A carriage is coupled by hand to a moving spring-steel band, 40 mm wide and 0.3 mm thick, and this small part passes the pressure of the clamping screw to the band without marking it. The band lies on the floor of a steel bar's groove, 42 mm wide; between the band and the carriage plate there is 10 mm, and the M8 screw comes through that plate square to the band's middle, pushing with about 1.2 kN. Operators loosen it often to shift the carriage, the part must not drop out when they do, and we use 240 a year.

A screw tip on a 0.3 mm band would dent it, so the load has to be spread by something softer than spring steel. I use a brass disc of 35 mm, which presses with 1,200/962, about 1.2 MPa, and fits the 42 mm groove with room to spare. With friction of 0.15 on both faces of the band, the grip is about 360 N.

The disc is 9 mm thick in a 10 mm space, so it can back off by only 1 mm. The screw's tip sits in a recess 8.5 mm wide and 4 mm deep. A turn or less frees the band while the tip still holds the disc; only a screw wound well back lets it go. It is faced, recessed and parted off from bar a little over length, then turned round in the chuck, faced to 9 mm and its edge broken. That second side is the one that presses the band, and the parting tool leaves a pip and a burr on it, which would keep the disc from lying flat.

The model, in FreeCAD:

```python
"""Band pad."""

import FreeCAD as App
import Part
from FreeCAD import Vector

PAD_D, PAD_T, PAD_RECESS = 35, 9, 4

pad = Part.makeCylinder(PAD_D / 2, PAD_T)
hole = Part.makeCylinder(8.5 / 2, PAD_RECESS, Vector(0, 0, PAD_T - PAD_RECESS))

result = pad.cut(hole)
Part.show(result)
```
